A shop-cleaning robot has a white front shell and a white rear cover that leave a gap on its left flank. This part closes the gap and hides the drive wheel.

Datum: x outward from the middle plane, y rearward, z up from the floor.

- Shells: 3 mm thick; the front one's outer face at x = 208 − 0.016(z − 88) + 0.0115(y − 165), the rear one's with −0.0115 instead, turning into a 70 mm corner behind about y = 170.
- Front shell's edge: from y 28, z 90 to y 62, z 425, then to y 165, z 464.
- Rear cover's edge: from y 117, z 93 to y 129, z 418, then to y 200, z 452, up to z 473 and forward to y 165, z 475, where it meets the front shell.
- Steel side panel behind: face at x = 182.
- Wheel hub: turns at y 76, z 70, reaches x = 195, moves 9 mm down and 4 mm up.
- Side skirt ahead of the strip's foot: ends at y = 26, from z 20 to z 84.
- Squeegee behind: its 50 mm guide roller, at z 13 to 24 when down, swings forward to y = 132, and the arm over it, up to z 44, to y = 142; there both lift by about 16 mm.
- A round 21 mm range sensor looks out at y 88, z 350.
- No fixings in sight; at least 15 mm above the floor.
- 2,000 a year.

The strip has to look like a recess between two white edges, so I tuck it behind them. Its outer face lies 3.3 mm under the front shell's outer surface, which leaves 0.3 mm behind that 3 mm wall and up to 1.4 mm behind the rear cover's. It runs about 39 mm past each edge at mid height.

That overlap also hides the fixings. Four wells reach in to the steel panel at x = 182, at y 22, 36, 146 and 148, all behind the white shells. Each has a 2.5 mm floor with a 4.5 mm hole, and sinks an M4 head.

PC-ABS, injection moulded with a 3 mm wall, gives the curved face and the wells in one shot. At the wheel the inner face is at x = 201, so the hub has 6 mm. The foot ends 22 mm above the floor and steps up toward the rear. The flank leans, so the sensor gets a flat pad 27 mm across at x = 200, with a 21 mm hole.

CAD program (FreeCAD, mm):

```python
"""Left side strip. Lies behind the edges of both white shells, which hide its screws."""

import math
import FreeCAD as App
import Part
from FreeCAD import Vector

X = Vector(1, 0, 0)
DRAFT = 0.0175                                      # 1 degree
ROOT = 1.2                                          # the radius in the mouldings' inside corners
CLEAR = {3: 3.4, 4: 4.5, 5: 5.5, 6: 6.6, 10: 11}    # clearance holes
WALL = 3
BELT_Z = 88                                         # lower edge of the white shell; the plan's sizes hold here
HALF_WIDTH, REAR_Y = 208, 252
SIDE_LEAN, REAR_LEAN = 0.016, 0.01
REAR_BOW, REAR_CORNER = 900, 70
SEAM_Y, SIDE_DRAFT = 165, 0.0115                    # the two white shells meet at the widest place
SONAR_D = 21
SIDE_SENSOR, SIDE_SENSOR_X = (88, 350), 200         # y, z on each black strip; the face of its pad
BUMPER_END = -140
BUMPER_TRAVEL = 8
SKIRT_Y = (BUMPER_END + BUMPER_TRAVEL + 1, 26)      # the side skirts carry the bumper's section on to the black strips
SIDE_PANEL_X = 182
STRIP_WELLS = [(22, 270), (146, 270), (36, 410), (148, 385)]       # y, z


def rounded(x, points):
    """A face at x through corner points (y, z) or (y, z, radius)."""
    corners = [Vector(x, p[0], p[1]) for p in points]
    arcs, ends = [], []
    for i, p in enumerate(points):
        corner = corners[i]
        if len(p) < 3:
            arcs.append(None)
            ends.append((corner, corner))
            continue
        r = p[2]
        before = (corners[i - 1] - corner).normalize()
        after = (corners[(i + 1) % len(corners)] - corner).normalize()
        half_angle = before.getAngle(after) / 2
        trim = r / math.tan(half_angle)
        middle = corner + (before + after).normalize() * (r / math.sin(half_angle) - r)
        start, end = corner + before * trim, corner + after * trim
        arcs.append(Part.Arc(start, middle, end).toShape())
        ends.append((start, end))
    edges = []
    for i, arc in enumerate(arcs):
        if arc:
            edges.append(arc)
        edges.append(Part.LineSegment(ends[i][1], ends[(i + 1) % len(ends)][0]).toShape())
    return Part.Face(Part.Wire(edges))


def across(points, x0=-300, x1=300):
    """A side profile (y, z), extruded along x."""
    return rounded(x0, points).extrude(X * (x1 - x0))


def rod(start, way, d, length, slope=0.0):
    """A cylinder from a point along a direction; with slope it widens as it goes."""
    if slope:
        return Part.makeCone(d / 2, d / 2 + slope * length, length, start, way)
    return Part.makeCylinder(d / 2, length, start, way)


def well(seat, way, inset=0.0, length=30):
    """A cup that sinks a screw's head behind a cover: its outside, or with inset 2.5 its inside."""
    return rod(seat + way * inset, way, 14 - 1.8 * inset, length + inset, DRAFT)


def body_plan(z, inset=0.0):
    """The left side of the body's outline at height z, with its round rear corner."""
    h = z - BELT_Z
    half = HALF_WIDTH - SIDE_LEAN * h - inset
    tip = REAR_Y - REAR_LEAN * h - inset
    bow = REAR_BOW - inset
    r = REAR_CORNER - inset
    side = lambda y: half + SIDE_DRAFT * (y - SEAM_Y)

    # the rear bow runs through (-side(y), y), (0, tip) and (side(y), y)
    y = tip - (bow - math.sqrt(bow ** 2 - side(tip) ** 2))
    bow = (side(y) ** 2 + (tip - y) ** 2) / (2 * (tip - y))
    bow_centre = Vector(0, tip - bow, z)

    # the corner's arc touches the side and the bow
    k = math.sqrt(1 + SIDE_DRAFT ** 2)
    m = side(bow_centre.y) - r * k
    u = (-m * SIDE_DRAFT + math.sqrt((m * SIDE_DRAFT) ** 2 - k ** 2 * (m ** 2 - (bow - r) ** 2))) / k ** 2
    centre = Vector(m + SIDE_DRAFT * u, bow_centre.y + u, z)
    to_side = Vector(1, -SIDE_DRAFT, 0).normalize()
    to_bow = (centre - bow_centre).normalize()
    start = centre + to_side * r
    middle = centre + (to_side + to_bow).normalize() * r
    end = centre + to_bow * r

    # the strip lies between y = -100 and the bow, so straight lines close the outline
    front = Vector(side(-100), -100, z)
    inner_front, inner_rear = Vector(0, -100, z), Vector(0, tip, z)
    return Part.Wire([
        Part.LineSegment(front, start).toShape(),
        Part.Arc(start, middle, end).toShape(),
        Part.LineSegment(end, inner_rear).toShape(),
        Part.LineSegment(inner_rear, inner_front).toShape(),
        Part.LineSegment(inner_front, front).toShape(),
    ])


def skin(inset=0.0):
    """The left side of the body's leaning hull, or of the room that lies inset inside it."""
    return Part.makeLoft([body_plan(z, inset) for z in (8, 578)], True, True)


STRIP_INSET, STRIP_FOOT = WALL + 0.3, 22
STRIP_SEATS = [Vector(SIDE_PANEL_X, y, z) for y, z in STRIP_WELLS]

strip = skin(STRIP_INSET).common(
    across([(SKIRT_Y[1] + 3, STRIP_FOOT), (78, STRIP_FOOT, 6), (90, 29, 6), (126, 29, 8), (133, 52, 10), (160, 84, 20), (162, 405, 20),
            (208, 438, 6), (208, 484, 6), (110, 484, 20), (20, 436, 20),
            (6, 260, 40), (-25, 87, 4), (SKIRT_Y[1] + 3, 87, 2)], 100, 300))
strip = strip.cut(skin(STRIP_INSET + WALL))

# screw wells, with rounded roots
within = skin(STRIP_INSET + 1.5)
strip = strip.multiFuse([well(seat, X).common(within) for seat in STRIP_SEATS])
roots = [e for e in strip.Edges
         if e.BoundBox.XMin > SIDE_PANEL_X + 1
         and any(math.hypot(e.CenterOfMass.y - y, e.CenterOfMass.z - z) < 8 for y, z in STRIP_WELLS)]
strip = strip.makeFillet(ROOT, roots)
for seat in STRIP_SEATS:
    cup = well(seat, X, 2.5)
    rim = [e for e in cup.Edges if e.BoundBox.XMax < seat.x + 3]
    strip = strip.cut(cup.makeFillet(0.8, rim))
    strip = strip.cut(rod(seat - X, X, CLEAR[4], 5))

# sensor pad and its hole
strip = strip.fuse(rod(Vector(SIDE_SENSOR_X - 2, *SIDE_SENSOR), X, SONAR_D + 6, 2))
strip = strip.cut(rod(Vector(SIDE_SENSOR_X - 6, *SIDE_SENSOR), X, SONAR_D, 6))

result = strip
Part.show(result)
```
